- Joins one 43 A supply conductor to a transformer's winding, on the front of an insulating board.
- Datum: the M6 bolt that holds the supply's cable lug.
- The lug is 18 mm wide and hangs downward. A lip on it, 4 mm deep, hooks under a straight lower edge 20 mm below the bolt and keeps the lug from twisting as its wire screw is tightened. The lip's full depth must bear on that edge. The board ends 20 mm above this bolt, so the lug hangs clear of it.
- Two M6 studs come through the board 34 and 58 mm above the bolt, for a tap jumper and a winding lead. Each is clamped with washers 12 mm across.
- The next terminal is 100 mm away.
- Damp air, cables at up to 90 °C; joints are retightened over the years.
- 900 a year.

Three bolts in a line ask for a flat strip. The lug's lip decides the thickness: 4 mm of lip needs at least 4 mm of metal to bear on, and 5 mm leaves 1 mm to spare.

A width of 20 mm supports the 18 mm lug and the 12 mm washers. Electrically that is ample. At a 6.6 mm hole, (20 - 6.6) x 5 = 67 mm² remain, or 0.65 A/mm², so the strip adds little heat to the cable.

The lower end is cut square, 20 mm below the bolt, with corners of only 1 mm, because the lip needs a long straight edge to push on. The upper end stops 10 mm past the last stud, for a length of 88 mm.

Copper ETP, laser cut, deburred and tinned: the tin keeps the contact faces from tarnishing in damp air.

The model, in CadQuery:

```python
"""Line terminal. H1 to H3, of half-hard copper. The origin lies in the hole for the lug: lug M6."""

import cadquery as cq

M6 = 6
BUS_T = 5
LINE_W = 20
LINE_BOLT_ZS = (498, 474)
LINE_LUG_Z = 440
LINE_END = 10
LINE_CORNER = 1
SMALL_LUG = dict(reach=20)  # lug M6, 14 to 2 AWG
CLEAR = {M6: 6.6}

rises = [0, *(z - LINE_LUG_Z for z in LINE_BOLT_ZS)]
terminal = (
    cq.Workplane("XY")
    .moveTo(-LINE_W / 2, -SMALL_LUG["reach"])
    .lineTo(LINE_W / 2, -SMALL_LUG["reach"])
    .lineTo(LINE_W / 2, max(rises) + LINE_END)
    .lineTo(-LINE_W / 2, max(rises) + LINE_END)
    .close()
    .extrude(BUS_T)
    .edges("|Z")
    .fillet(LINE_CORNER)
    .cut(
        cq.Workplane("XY")
        .pushPoints([(0, rise) for rise in rises])
        .circle(CLEAR[M6] / 2)
        .extrude(BUS_T)
    )
)

result = terminal
```
